This is the stiff face, used on both sides, of one straight length of a quadrotor's bumper loop. The length measures 15.5 mm between two creases in a central film, at which the loop turns 65° at one end and 35° at the other; the strip is 4.5 mm high, with 0.365 mm of film and adhesive between its faces. Glued corner braces put one tenon through it at each end, 1.4 mm wide and 0.8 mm high, centred 3.8 mm from the crease and leaning towards the corner by up to 0.64 mm per mm of depth. A crash at 1 m/s bends the strip with an estimated 70 mN m. Indoor use; 80 a year.

I cut this face by laser from 0.3 mm phenolic laminate, with the rest of the loop's sheet.

It is 14.5 mm long: each end stops 0.5 mm from its crease, which leaves about 0.3 mm between neighbouring skins on the inside of the 65° corner.

The two slots are 3.2 × 1 mm with round ends. The leaning tenon at the 65° corner needs about 2 mm of length through the full thickness, so one slot size serves both ends and leaves room for glue.

The slots are also the weak section. Of the 4.5 mm height, 3.5 mm is left, with a modulus of 0.51 mm³ for the pair of faces. So 70 mN m gives about 136 MPa, which is at or beyond what phenolic laminate can be trusted with. A light touch is harmless; a full-speed crash has to be tested, and may crack the strip here.

CAD program (FreeCAD, mm):

```python
"""Middle facet skin."""

import FreeCAD as App
import Part
from FreeCAD import Vector

SKIN = 0.3
STRIP_H = 4.5
MID_FACET = 15.5
CORNER_GAP = 0.5
SLOT_L, SLOT_W, SLOT_AT = 3.2, 1, 3.8


def slot_face(x, length, width):
    r = width / 2
    h = length / 2 - r
    return Part.Face(Part.Wire([
        Part.LineSegment(Vector(x - h, -r, 0), Vector(x + h, -r, 0)).toShape(),
        Part.Arc(Vector(x + h, -r, 0), Vector(x + h + r, 0, 0), Vector(x + h, r, 0)).toShape(),
        Part.LineSegment(Vector(x + h, r, 0), Vector(x - h, r, 0)).toShape(),
        Part.Arc(Vector(x - h, r, 0), Vector(x - h - r, 0, 0), Vector(x - h, -r, 0)).toShape(),
    ]))


def strip_outline(start, end, slots=()):
    """A length of the trigger's strip along x, with the slots that take the tenons of its corner braces."""
    tile = Part.makePlane(end - start, STRIP_H, Vector(start, -STRIP_H / 2, 0))
    for x in slots:
        tile = tile.cut(slot_face(x, SLOT_L, SLOT_W))
    return tile


def facet_outline(length): return strip_outline(CORNER_GAP, length - CORNER_GAP, [SLOT_AT, length - SLOT_AT])


outline = facet_outline(MID_FACET)
thickness = SKIN

result = outline.extrude(Vector(0, 0, thickness))
Part.show(result)
```
